- Petrol bottle for the fogging engine of a spraying drone; at least 0.7 l.
- Datum: middle of the bottle's underside; y runs along it, toward the tail.
- Lies on a foam pad 56 mm wide, from y -32 to 67, over a cradle 64 mm wide whose front end is at y -33.
- Two straps, 7.6 mm wide, go round bottle and cradle at y 4 and y 28.
- A leg tube leans past one side: 50 mm from the middle plane at the bottom, 72 mm at 76 mm up.
- Filler neck on top at y -24, with a 40 mm flange and a 30 mm pilot. Tap boss underneath, clear of the cradle, 24 mm across with an 18 mm pilot. Both are HDPE and must join leak-tight.
- Vented. Petrol, sun, engine vibration.
- 200 a year.

HDPE stands petrol and welds to its neck and boss. At 200 a year I mould it rotationally: the tool is a simple shell, and the bottle comes out hollow without a seam to glue. The wall is 3 mm.

The leg limits the half width to 50 mm at the bottom, so the bottle is 98 mm wide. With 156 mm length and 76 mm height it holds roughly 0.85 l. Its edges are well rounded, which helps the powder to spread and the straps to lie close.

The top and bottom keep a flat 42 mm wide, so that the 40 mm flange of the neck seats fully. The tap's hole is at y -48, 15 mm ahead of the cradle, which leaves 3 mm beside the boss. Both openings, 30 and 18 mm, are drilled after moulding to fit the pilots.

The part in build123d (millimetres):

```python
"""Fuel bottle."""

from build123d import *

TANK_WALL = 3
BOTTLE_W = 98
FUEL_BOTTLE = (156, 76, -24)
FILLER_PILOT = 30
SPIGOT_FROM_END = 30
TAP_BOSS = (24, 10, 18)
UP = (0, 0, 1)
DOWN = (0, 0, -1)
ON_BASE = (Align.CENTER, Align.CENTER, Align.MIN)


def aim(at, way):
    """The place at a point whose z points that way."""
    return Plane(origin=at, z_dir=way).location


def rod(at, way, d, length, mode=Mode.ADD):
    with Locations(aim(at, way)):
        Cylinder(d / 2, length, align=ON_BASE, mode=mode)


def hole(at, way, d, depth, lead_in=0.0):
    rod(at, way, d, depth, Mode.SUBTRACT)
    if lead_in:
        with Locations(aim(at, way)):
            Cone(d / 2 + lead_in, d / 2, lead_in, align=ON_BASE, mode=Mode.SUBTRACT)


def both_sides(half):
    """Corners on the +x side, and their mirror images on the way back."""
    return half + [(-x, *rest) for x, *rest in reversed(half) if x]


def skin(cage, wall=0.0):
    """A smooth solid that rounds off a cage of half rings, mirrored about x = 0. With wall: the room inside it."""
    net = [[Vector(p) for p in both_sides(half)] for half in cage]
    count, last = len(net[0]), len(net) - 1

    def sunk(j, i):
        normals = [(net[b + 1][(a + 1) % count] - net[b][a]).cross(net[b + 1][a] - net[b][(a + 1) % count]).normalized() for b in (j - 1, j) if 0 <= b < last for a in (i - 1, i)]
        shift = Vector()
        for _ in range(8):
            shift += sum((n * (wall - n.dot(shift)) for n in normals), Vector()) / len(normals)
        return net[j][i] - shift * min(1, 1.4 * wall / (shift.length or 1))

    net = [[sunk(j, i) for i in range(count)] for j in range(last + 1)]
    for j in (0, last):
        level = sum(p.Z for p in net[j]) / count
        net[j] = [Vector(p.X, p.Y, level) for p in net[j]]
    spans = [[[(ring[i - 2] + ring[i - 1]) / 2, ring[i - 1], (ring[i - 1] + ring[i]) / 2] for i in range(count)] for ring in net]
    faces = [Face(Wire([Edge.make_bezier(*span) for span in spans[j]])) for j in (0, last)]
    for j in range(1, last):
        for below, here, above in zip(*spans[j - 1:j + 2]):
            low = below if j == 1 else [(a + b) / 2 for a, b in zip(below, here)]
            high = above if j == last - 1 else [(a + b) / 2 for a, b in zip(here, above)]
            faces.append(Face.make_bezier_surface([low, here, high]))
    return Solid(Shell(faces))


def oblong(rows):
    """The cage of a body whose sections are crowned rectangles."""
    return [[(x, y, z + rake * y / l) for x, y in ((0, -l - crown), (w - corner, -l), (w - taper, -l), (w - taper / 2, corner - l), (w + crown, 0), (w, l - corner), (w, l), (w - corner, l), (0, l + crown))]
            for z, w, l, corner, crown, taper, rake in rows]


def bottle_body(length, height, wall=0.0):
    rings = ((0, 28, 16, 12), (0, 1, 1, 40), (height / 2, 0, 0, 40), (height, 1, 1, 40), (height, 28, 16, 12))
    with BuildPart() as body:
        add(skin(oblong([(z, BOTTLE_W / 2 - side, length / 2 - end, corner, 0, 0, 0) for z, side, end, corner in rings]), wall))
    return body.part


def bottle_ports(length, height, filler_y):
    return [((0, filler_y, height), DOWN, FILLER_PILOT), ((0, SPIGOT_FROM_END - length / 2, 0), UP, TAP_BOSS[2])]


def bottle(length, height, filler_y):
    with BuildPart() as piece:
        add(bottle_body(length, height))
        add(bottle_body(length, height, TANK_WALL), mode=Mode.SUBTRACT)
        for opening in bottle_ports(length, height, filler_y):
            hole(*opening, 2 * TANK_WALL)
    return piece.part


result = bottle(*FUEL_BOTTLE)
```
